A bench mixer that shakes at up to 2,500 rpm stands on four of these feet, and each must grip a smooth bench against a net upward pull of up to 210 N, with its share of the weight already taken off. The foot forms round an M6 bolt whose square neck, 9 mm wide and 2.5 mm long, starts level with the base's underside; below the neck is a round head, 20 mm across and 2 mm thick. Screw heads, 9.5 mm across and the nearest centred 27 mm from the bolt's axis, hang 3.7 mm below that underside and must stay off the bench when the foot is fully pressed down; benches are wiped with detergent and 70% ethanol, and 4,800 feet are needed a year.

The weight is already used up and 210 N of lift remains, so the foot is a suction cup. A 54 mm mouth, the widest that keeps the foot within the housing's outline, would give 2,290 mm² x 0.1013 N/mm² = 232 N at full vacuum. That leaves only a tenth in hand, and a rubber cup pressed down by hand neither reaches nor keeps nine tenths of a vacuum. At half vacuum that mouth would hold 116 N, 94 N too little. So the mouth is 74 mm across and the foot 80 mm: 4,300 mm² x 0.0507 N/mm² = 218 N at half vacuum. From 22 mm off the axis outward the cup is no more than 2.4 mm thick, to lie flat under the nearest screw head. The bolts stand 30 mm in from the housing's rear wall and 32 mm in from its sides, so the cup sticks out by 10 mm behind and 8 mm at the side; moving the bolts inward instead would narrow the stance and raise the pull. Even then little is in hand, so grip has to be tested.

Nitrile rubber is pressed and bonded over the bolt. The 28 mm hub surrounds the 20 mm head, with 2 mm of rubber below it and 2.5 mm above. From the hub the cup thins to a 1 mm edge, which can follow the bench, and a flat ring 3 mm wide does the sealing.

The hollow is 2.5 mm deep. Pressed flat, the 9 mm foot still holds the base 6.5 mm up, so the screw heads clear the bench by 2.8 mm and the flattened cup by 0.4 mm. The mould parts at the top of the 1 mm edge, away from the sealing face.

The part in OpenSCAD (millimetres):

```openscad
// Foot. The bench is z = 0, the base's underside z = FOOT_H.

$fn = 96;

FOOT_D = 80;
FOOT_H = 9;
FOOT_HUB = 28;
FOOT_LIP = 1;
FOOT_HOLLOW = 2.5;
FOOT_THIN_D = 44;  // from here outward the cup lies flat under the screw heads
FOOT_THIN_H = 4;  // the cup's top there
FOOT_HEAD_D = 20;
FOOT_HEAD_T = 2;
FOOT_NECK = 9;  // the stud's square neck bears on the base
FOOT_NECK_L = 2.5;
eps = 0.01;

module foot_stud() {
    translate([0, 0, FOOT_H])
        make_foot_stud();
}

module make_foot_stud() {  // the neck's shoulder is z = 0
    translate([-FOOT_NECK / 2, -FOOT_NECK / 2, -FOOT_NECK_L - eps])
        cube([FOOT_NECK, FOOT_NECK, FOOT_NECK_L + 2 * eps]);
    translate([0, 0, -FOOT_NECK_L - FOOT_HEAD_T])
        cylinder(d = FOOT_HEAD_D, h = FOOT_HEAD_T);
}

module foot() {
    difference() {
        rotate_extrude()
            polygon([
                [0, FOOT_HOLLOW],
                [FOOT_HUB / 2, FOOT_HOLLOW],
                [FOOT_D / 2 - 3, 0],
                [FOOT_D / 2, 0],
                [FOOT_D / 2, FOOT_LIP],
                [FOOT_THIN_D / 2, FOOT_THIN_H],
                [FOOT_HUB / 2 + 1, FOOT_H - 2],
                [FOOT_HUB / 2, FOOT_H],
                [0, FOOT_H]
            ]);
        foot_stud();
    }
}

foot();
```
